This pinion takes a servo motor's torque to the large gear in a robot's waist. The gear has 90 teeth of module 2.5, 20 degrees, on a centre distance of 141.25 mm, and its 22 mm face lies 66 to 88 mm below the motor's flange. The motor's 28 mm shaft has a shoulder 8 mm below the flange, ends at 58 mm and carries an 8 x 7 x 40 mm key and an M8 thread in its end. Motor and pinion go in together through a 68 mm opening. The peak is 43 N m, at up to 2,800 rpm in grease, with frequent reversals. 200 a year.

The centre distance leaves 2 × 141.25 / 2.5 - 90 = 23 teeth, 62.5 mm over the tips, which passes the opening with 2.75 mm all round.

The gear lies below the shaft's end, so the piece is a long hub with the teeth at its foot: 81 mm in all, from the shaft's shoulder to 1 mm past the gear. The teeth are 24 mm wide and overlap the gear by 1 mm at each side. The hub is 44 mm across, which leaves 4.7 mm over the keyway. On the key, 43 N m is 3.1 kN over 3 × 32 mm, or 32 MPa.

The tooth force is 43 / 0.02875 = 1.5 kN. That is modest, but reversals wear soft flanks, so 16MnCr5 is turned, hobbed, broached, case-hardened and ground. The bore runs through, so a screw from below can draw the hub against the shoulder.

The part in build123d (millimetres):

```python
"""Waist pinion.

z = 0 is its foot, 89 mm below the motor's flange, and z runs up toward the motor.
WAIST_MOTOR_Z and PINION_Z are the heights of that flange and of the foot above the floor.
"""

import math
from collections import namedtuple
from build123d import *

def polar(radius, angle, about=(0, 0)):
    return (about[0] + radius * math.cos(math.radians(angle)), about[1] + radius * math.sin(math.radians(angle)))


KEYWAY = {16: (5, 5, 3, 2.3), 28: (8, 7, 4, 3.3)}  # DIN 6885 by shaft: width, height, depth in the shaft, in the hub
Servo = namedtuple("Servo", "frame corner flange body cap cap_l pilot pilot_l circle screw shaft shaft_l collar key_l end_screw plug")
BIG = Servo(frame=150, corner=80, flange=18, body=210, cap=78, cap_l=45, pilot=130, pilot_l=5, circle=180, screw=10, shaft=28, shaft_l=58, collar=8, key_l=40, end_screw=8, plug=30)
MODULE = 2.5
PINION_TEETH = 23
BACKLASH = 0.1
WAIST_MOTOR_Z = 305
PINION_Z, PINION_T, PINION_HUB = 216, 24, 44


def outline(*corners):
    """A face through corners (x, y) or (x, y, radius)."""
    face = Face(Wire.make_polygon([c[:2] for c in corners]))
    for x, y, radius in (c for c in corners if len(c) > 2):
        face = face.fillet_2d(radius, [face.vertices().sort_by_distance((x, y, 0))[0]])
    return face if face.normal_at().Z > 0 else -face


def turned(*corners):
    """The solid that corners (r, z) or (r, z, radius) sweep about z."""
    return Solid.revolve(Plane.XZ * outline(*corners), 360, Axis.Z)


def prism(face, low, high):
    return Solid.extrude(Pos(0, 0, low) * face, (0, 0, high - low))


def steps(start, *lengths, edge=0.5, hollow=False):
    """Corners (r, z) of a shaft, or of a bore, that runs up from start through lengths (d, end); its proud edges are chamfered."""
    sharp, z, way = [], start, -1 if hollow else 1
    for d, end in lengths:
        sharp += [(d / 2, z), (d / 2, end)]
        z = end
    corners = []
    for k, (r, z) in enumerate(sharp):
        beside = k + 1 if k % 2 else k - 1
        if 0 <= beside < len(sharp) and way * (r - sharp[beside][0]) < 0:
            corners.append((r, z))
        else:
            pair = [(r - way * edge, z), (r, z + (-edge if k % 2 else edge))]
            corners += pair[::-1] if k % 2 else pair
    return corners


def spun(corners):
    return turned((0, corners[0][1]), *corners, (0, corners[-1][1]))


def pattern(tool, points=((0, 0),), z=0, on=Location()):
    return [on * Pos(x, y, z) * tool for x, y in points]


def cut(tool, points=((0, 0),), z=0, on=Location()):
    """Takes a tool out of the part in hand at each point of a plane."""
    add(pattern(tool, points, z, on), mode=Mode.SUBTRACT)


def tip_diameter(teeth):
    return MODULE * (teeth + 2)


def toothing(teeth):
    """The outline of an involute spur gear of 20 degrees, with a tooth on +x."""
    pitch = MODULE * teeth / 2
    base, root, tip = pitch * math.cos(math.radians(20)), pitch - 1.25 * MODULE, pitch + MODULE
    involute = lambda r: math.degrees(math.tan(a := math.acos(min(base / r, 1))) - a)
    half = lambda r: math.degrees((math.pi * MODULE / 2 - BACKLASH) / 2 / pitch) + involute(pitch) - involute(r)
    radii = [max(base, root) + (tip - max(base, root)) * k / 4 for k in range(5)]
    edges = []
    for a in (360 * k / teeth for k in range(teeth)):
        for side in (-1, 1):
            edges.append(Edge.make_spline([Vector(polar(r, a + side * half(r))) for r in radii]))
            if root < base:
                edges.append(Edge.make_line(polar(root, a + side * half(root)), polar(base, a + side * half(base))))
        edges.append(Edge.make_three_point_arc(*(polar(tip, a + f * half(tip)) for f in (-1, 0, 1))))
        edges.append(Edge.make_three_point_arc(polar(root, a + half(root)), polar(root, a + 180 / teeth), polar(root, a + 360 / teeth - half(root))))
    return Face(Wire(edges))


PINION_L = WAIST_MOTOR_Z - BIG.collar - PINION_Z


def pinion_shape():
    return steps(0, (tip_diameter(PINION_TEETH), PINION_T), (PINION_HUB, PINION_L)), steps(0, (BIG.shaft, PINION_L), hollow=True)


def keyway(shaft, low, high):
    wide, _, _, deep = KEYWAY[shaft]
    return prism(outline((0, -wide / 2), (shaft / 2 + deep, -wide / 2), (shaft / 2 + deep, wide / 2), (0, wide / 2)), low, high)


outside, bore = pinion_shape()
with BuildPart() as pinion:
    extrude(toothing(PINION_TEETH), PINION_T, dir=(0, 0, 1))
    add(spun(outside[4:]))
    cut(spun(bore) + keyway(BIG.shaft, 0, PINION_L))

result = pinion.part
```
